- Base of a 35 mm shower cartridge: leads hot and cold from a balancer below to a ceramic disc above, and mixed water back down. Heights count from its underside.
- Cup: 35.2 mm bore, sealed by a 32.5 x 1.5 O-ring. Floor at -20, with two 4.5 mm holes through its 4 mm thickness, at radius 13.8, 30° either side of +y.
- Balancer: 6.6 mm ports with O-rings at x = ±10; four pillars at radius 13.4 to 17.45; catches 4.4 wide at y = ±10.2, undersides at -10.
- Housing: 31.7 mm bore, standing at 3.5. Slits 2 mm wide on +y and 3 mm on -y flank 9 mm tabs, whose windows are 5.4 wide from 5.8 to 8.3.
- Disc: 31 mm, underside at 8.8, notches 4.1 wide at 90, 215 and 330°. A 4 mm gasket seals its ports: arcs at radius 9.3, and an 11 mm return at y = -4.
- 3.3 kN thrust, 5 N m torque, water to 60 °C.
- 50,000 a year.

So many interfaces in one small piece call for moulding. PPS-GF40 keeps its size in hot water, which the disc and seals depend on.

A 35 mm flange, 1.5 mm thick, carries the housing's whole wall. Below it a 32.8 mm band squeezes the O-ring 20 per cent in the cup. The rim stands directly on the balancer's pillars, so the push of the housing's wall passes outside the middle.

Torque enters through splines in the housing's slits. Their unequal widths allow one position only. It leaves through two pegs, 13.8 mm apart and reaching 3.5 mm into the floor. The cup's bore keeps the flange central, so they take 5,000 / (2 x 13.8) = 181 N each, square to their radius. A curved leg joins the long pegs into one upright wall, which these forces push lengthwise with 2 x 181 x cos 30° = 314 N. Their resultant runs 5,000 / 314 = 15.9 mm from the axis, close to the wall's shear centre, so they hardly twist it. Pegs and leg together have a section modulus of about 215 mm³ that way: 314 N at the floor, 20 mm down, bends the roots to 314 x 20 / 215 = 29 MPa, where PPS-GF40 breaks at about 190.

On top, a 3 mm deep groove walls the gasket on both sides. The lips keep their full height round the return and between hot and cold, where pressure could push an unbacked web out. Risers lead up from the ports, and the return is a 9 mm hole.

Two straps hook under the balancer's catches, and two barbs snap into the housing. The underside is cored 3.8 mm deep to even the walls.

The model, in FreeCAD:

```python
"""Bottom plate. The housing stands on its flange with its whole wall; the O-ring lies under the flange, above the balancer's pillars."""

from math import cos, radians, sin, tan

import FreeCAD as App
import Part
from FreeCAD import Vector

DRAFT = 0.6
GROOVE = 2
FLOOR_Z = 32
PEG_R = 13.8
PEG_ANGLE = 60
PEG_PLACES = [(i * PEG_R * cos(radians(PEG_ANGLE)), PEG_R * sin(radians(PEG_ANGLE))) for i in (1, -1)]
CASING_D = 19
CASING_HALF_H = 10
PILLAR_R = (13.4, 17.45)
RISER_X = 10
PAD_D = 13.6
PAD_BORE = 6.6
CATCH_W = 4.4
CATCH_H = 2.5
CARTRIDGE_D = 35
PLATE_D = 32.8
PLATE_H = 8.5
FLANGE_H = 1.5
PLATE_DECK = 4.7
PEG_D, PEG_IN, LEG_T, STRAP_W, STRAP_T, STRAP_L, EYE_W, EYE_H = 4.75, 3.5, 2, 7.8, 1.5, 12.5, CATCH_W + 0.6, CATCH_H + 0.4
BARB_W = 5
BARB_H = 2
BARB_Z = 6.1
BARB_OUT = 0.55
TAB_W = 9
SLIT_WIDTHS = (2, 3)
SPLINE_H = 3
GASKET_WALL = 1.6
POCKET_H = 3
LIP_T = 0.8
LIP_H = 1.8
GASKET_ROOM, HIGH_LIPS_W = 0.5, 7  # between the gasket and its groove's outer wall; the width over which the channels' lips keep their full height
INLET_R, INLET_ANGLE, INLET_D, RISER_ANGLE, RISER_Z, RETURN_Y, RETURN_D = 9.3, 62, 6, 20, 1.5, -4, 11
FIXED_D = 31
KEY_W = 4
KEY_DEEP = 2
KEY_H = 2.5
KEY_ANGLES = (90, 215, 330)
HOUSING_BORE = 31.7
BALANCER_Z = FLOOR_Z + CASING_HALF_H
PLATE_Z = BALANCER_Z + CASING_HALF_H
HOUSING_Z = PLATE_Z + FLANGE_H + GROOVE

ORIGIN = Vector(0, 0, 0)
X_AXIS = Vector(1, 0, 0)
Z_AXIS = Vector(0, 0, 1)


def lean(height, angle=DRAFT):
    return height * tan(radians(angle))


def polar(radius, angle):
    return Vector(radius * cos(radians(angle)), radius * sin(radians(angle)), 0)


def revolved(points, x=0, y=0):
    """Revolves a section of (radius, height) points about the vertical through (x, y)."""
    section = [Vector(x + radius, y, height) for radius, height in points]
    return Part.Face(Part.makePolygon(section + section[:1])).revolve(Vector(x, y, 0), Z_AXIS, 360)


def hollow_section(inset, z):
    """The hollow under the plate, which leaves a pad for each O-ring of the balancer."""
    pad = Part.makeCylinder(PAD_D / 2 - 0.3 + inset, 1, Vector(RISER_X, 0, z))
    peg = Part.makeCylinder(PEG_D / 2 + 0.3 + inset, 1, Vector(PEG_R, 0, z))
    prism = Part.makeCylinder(PILLAR_R[0] - inset, 1, Vector(0, 0, z))
    for shape, angle in ((pad, 0), (pad, 180), (peg, PEG_ANGLE), (peg, 180 - PEG_ANGLE)):
        prism = prism.cut(shape.rotated(ORIGIN, Z_AXIS, angle))
    corners = [edge for edge in prism.Edges if edge.BoundBox.ZLength > 0.5]
    prism = prism.makeFillet(0.8 - inset, corners)
    return min(prism.Faces, key=lambda face: face.CenterOfMass.z).OuterWire


def ports(grow, height, outlet=True, angle=INLET_ANGLE):
    """The two inlet channels and the return hole between bottom plate and fixed disc."""
    half = INLET_D / 2 + grow
    inner, outer = INLET_R - half, INLET_R + half
    end = polar(INLET_R, angle) + polar(half, angle + 90)
    arcs = [
        Part.Arc(polar(outer, 0), polar(outer, angle / 2), polar(outer, angle)),
        Part.Arc(polar(outer, angle), end, polar(inner, angle)),
        Part.Arc(polar(inner, angle), polar(inner, angle / 2), polar(inner, 0)),
        Part.Arc(polar(inner, 0), Vector(INLET_R, -half, 0), polar(outer, 0)),
    ]
    channel = Part.Face(Part.Wire([arc.toShape() for arc in arcs])).extrude(Vector(0, 0, height))
    shape = channel.fuse(channel.mirror(ORIGIN, X_AXIS))
    if outlet:
        circle = Part.makeCircle(RETURN_D / 2 + grow, Vector(0, RETURN_Y, 0))
        shape = shape.fuse(Part.Face(Part.Wire([circle])).extrude(Vector(0, 0, height)))
    return shape.removeSplitter()


def gasket_outline(height, play=0.0, room=0.0):
    """A wall round each port, blended where the three merge; with play inside and room outside, its groove."""
    grown = ports(GASKET_WALL + 0.9 + 2 * room, height)
    top = max(grown.Faces, key=lambda face: face.CenterOfMass.z)
    outline = Part.Face(top.OuterWire.makeOffset2D(-0.9 - room))
    return outline.extrude(Vector(0, 0, height)).cut(ports(-play, height))


r, band, core = CARTRIDGE_D / 2, PLATE_D / 2, HOUSING_BORE / 2 - 0.1
seat, under, floor = HOUSING_Z - PLATE_Z, PLATE_H - PLATE_DECK, PLATE_Z - FLOOR_Z
plate = revolved([(0, 0), (band, 0), (band, GROOVE), (r, GROOVE), (r, seat), (core, seat), (core - lean(PLATE_H - seat), PLATE_H), (0, PLATE_H)])

hollow = Part.makeLoft([hollow_section(0, 0), hollow_section(lean(under), under)], True, True)
plate = plate.cut(hollow)

# joins the two locating pegs
leg_h = floor - 0.5
leg = revolved([(PEG_R, 0), (PEG_R + LEG_T, 0), (PEG_R + LEG_T - lean(leg_h), -leg_h), (PEG_R + lean(leg_h), -leg_h)])
triangle = Part.makePolygon([ORIGIN, polar(2 * (PEG_R + LEG_T), PEG_ANGLE + 3), polar(2 * (PEG_R + LEG_T), 177 - PEG_ANGLE), ORIGIN])
# the slant gives both ends of the leg their draft
wedge = Part.Face(triangle).extrude(Vector(0, lean(leg_h) / cos(radians(PEG_ANGLE + 3)), -leg_h))
plate = plate.fuse(leg.common(wedge))

for x, y in PEG_PLACES:
    tip = PEG_D / 2 - lean(floor + PEG_IN)
    plate = plate.fuse(
        revolved([(0, 0), (PEG_D / 2, 0), (tip, 0.6 - floor - PEG_IN), (tip - 0.6, -floor - PEG_IN), (0, -floor - PEG_IN)], x, y)
    )

# snap over the balancer's catches
strap_h = under + STRAP_L
half_w, half_t, slim = STRAP_W / 2, STRAP_T / 2, lean(strap_h)
strap = Part.makeWedge(
    -half_w, 0, -half_t, slim - half_t, slim - half_w,
    half_w, strap_h, half_t, half_t - slim, half_w - slim,
).rotated(ORIGIN, X_AXIS, -90)
for way in (1, -1):
    plate = plate.fuse(strap.translated(Vector(0, way * (CASING_D + STRAP_T) / 2, under)))
eyes = Part.makeBox(EYE_W, CARTRIDGE_D, EYE_H, Vector(-EYE_W / 2, -CARTRIDGE_D / 2, -CASING_HALF_H - 0.1))
plate = plate.cut(eyes)

# two barbs for the housing
barbs = revolved(
    [(core - 0.5, BARB_Z), (core + BARB_OUT, BARB_Z), (core + BARB_OUT, BARB_Z + 0.3), (core - 0.1, BARB_Z + BARB_H), (core - 0.5, BARB_Z + BARB_H)]
).common(Part.makeBox(BARB_W, CARTRIDGE_D, PLATE_H, Vector(-BARB_W / 2, -CARTRIDGE_D / 2, 0)))
plate = plate.fuse(barbs)

# splines in the slits beside the housing's two snap tabs. They carry the torque on the stops, and fit one way only.
reach = Part.makeCylinder(r - 0.1, SPLINE_H, Vector(0, 0, seat))
for way, width in zip((1, -1), SLIT_WIDTHS):
    spline_w = width - 2 * 0.1
    for side in (1, -1):
        corner = Vector(side * (TAB_W + width) / 2 - spline_w / 2, way * HOUSING_BORE / 2 - 3, seat)
        plate = plate.fuse(Part.makeBox(spline_w, 6, SPLINE_H, corner).common(reach))

# three lugs at the rim
key = Part.makeBox(2 * KEY_DEEP, KEY_W, KEY_H, Vector(FIXED_D / 2 - KEY_DEEP, -KEY_W / 2, PLATE_H))
rim = Part.makeCylinder(FIXED_D / 2 - 0.05, KEY_H, Vector(0, 0, PLATE_H))
for angle in KEY_ANGLES:
    plate = plate.fuse(key.rotated(ORIGIN, Z_AXIS, angle).common(rim))

# groove that holds the gasket on both sides, and the channels within its lips
groove = gasket_outline(-POCKET_H, 0.2, GASKET_ROOM).fuse(ports(-0.2 - LIP_T, -POCKET_H, outlet=False))
plate = plate.cut(groove.translated(Vector(0, 0, PLATE_H)))

# room for the gasket to bulge; round the return and between hot and cold, full lips back its webs
high_lips = Part.makeBox(HIGH_LIPS_W, FIXED_D, 2 * POCKET_H, Vector(-HIGH_LIPS_W / 2, -FIXED_D / 2, -POCKET_H))
bulge = ports(0, LIP_H - POCKET_H, outlet=False).cut(high_lips)
plate = plate.cut(bulge.translated(Vector(0, 0, PLATE_H)))

# the slots that lead from the balancer's ports up into the channels
risers = ports(-0.2 - LIP_T, PLATE_H - POCKET_H - RISER_Z, outlet=False, angle=RISER_ANGLE)
plate = plate.cut(risers.translated(Vector(0, 0, RISER_Z)))
for x in (RISER_X, -RISER_X):
    plate = plate.cut(Part.makeCylinder(PAD_BORE / 2, under, Vector(x, 0, 0)))

hole = RETURN_D / 2 - 0.2 - LIP_T
plate = plate.cut(Part.makeCone(hole + lean(PLATE_H), hole, PLATE_H, Vector(0, RETURN_Y, 0)))

result = plate.removeSplitter()
Part.show(result)
```
